A vacuum gripper hangs from a robot's tool flange by this part. Zero is the flange's lower face on its axis, with x forward.

The flange follows ISO 9409-1-100-6-M8: six M8 threads on a 100 circle, the first at 30°, a 63 recess, and an 8 mm dowel standing out at x = 50. A steel centring ring, 63.06 outside and 50 inside, is pressed 6 deep into your part and enters the recess. A 10 mm setting rod comes down at a radius of 90, at 45°.

Two side plates, 5 thick, 180 apart inside and 186 long from x = -93, are welded to your part, as is a back plate under its rear edge. A removable cover closes the front and laps the side plates' outer faces, with its inner face at x = 110 and its corners bevelled by 16.

Carton and gripper weigh 700 N, and tip it with up to 310 N m. Build rate: 150 a year.

The ring needs a 6 mm seat with metal under it, so I take 10 mm plate, S235, laser-cut. It is 180 wide and fits between the sides. It runs from x = -93 to 109, and its front corners are cut by 11, which leaves about 1 mm to the cover's front and bevels.

Tipping and weight together put 310 / 0.18 + 700 / 2 = 2,070 N on one side plate, 40 mm outside the nearest screw. Over 186 mm of 10 mm plate that bends it with 27 MPa.

The ring's seat, a 63 bore over a 50 hole, the dowel's hole and the setting rod's 10 hole are machined after welding, in one clamping, so heat can't shift them. The dowel has only 0.05 mm of play all round. The ring centres the gripper. The screw holes are therefore 9, and the dowel's is 8.1, as it only fixes the angle.

CAD program (build123d, mm):

```python
"""Housing roof. z = 0 is its underside; the flange's lower face lies on its top, at z = 10."""

import math
from build123d import *

CLEAR = {3: 3.4, 4: 4.5, 5: 5.5, 6: 6.6, 8: 9, 10: 11, 12: 13.5, 16: 17.5}
LEAD_IN = 0.8
DOWEL_D = 10
DOWN = (Align.CENTER, Align.CENTER, Align.MAX)
CENTRE = [(0, 0)]


def polar(r, angle):
    return r * math.cos(math.radians(angle)), r * math.sin(math.radians(angle))


def ring(pcd, count, start=0):
    return [polar(pcd / 2, start + 360 * k / count) for k in range(count)]


LUG_HOLE_R = 90
TOOL_ZERO = [polar(LUG_HOLE_R, 45)]  # the 10 mm setting rod drops into this hole
FLANGE_PILOT = 63
FLANGE_HOLES = ring(100, 6, 30)
FLANGE_DOWEL = [(50, 0)]
PILOT_SEAT, PILOT_BORE = 6, 50  # the gripper's spigot is a ring that is pressed into its roof
HOUSING_L = 186
HOUSING_W = 190
HOUSING_T = 5
ROOF_T = 10
COVER_T = 2
COVER_X = 112
COVER_BEVEL = 16


def on(points, z=0):
    """Places on a face that looks up."""
    return [Pos(x, y, z) for x, y in points]


def drilled(places, d, depth):
    with Locations(*places):
        Cylinder(d / 2, depth, align=DOWN, mode=Mode.SUBTRACT)


def bored(places, d, depth):
    """A seat with its lead-in."""
    drilled(places, d, depth)
    with Locations(*places):
        Cone(d / 2, d / 2 + LEAD_IN, LEAD_IN, align=DOWN, mode=Mode.SUBTRACT)


with BuildPart() as roof:
    with BuildSketch() as outline:
        with Locations((-HOUSING_L / 2, 0)):
            Rectangle(HOUSING_L / 2 + COVER_X - COVER_T - 1, HOUSING_W - 2 * HOUSING_T, align=(Align.MIN, Align.CENTER))
        chamfer(outline.vertices().group_by(Axis.X)[-1], COVER_BEVEL - HOUSING_T)
    extrude(amount=ROOF_T)
    drilled(on(FLANGE_HOLES, ROOF_T), CLEAR[8], ROOF_T)
    drilled(on(CENTRE, ROOF_T), PILOT_BORE, ROOF_T)
    bored(on(CENTRE, ROOF_T), FLANGE_PILOT, PILOT_SEAT)
    drilled(on(TOOL_ZERO, ROOF_T), DOWEL_D, ROOF_T)
    drilled(on(FLANGE_DOWEL, ROOF_T), 8.1, ROOF_T)

result = roof.part
```
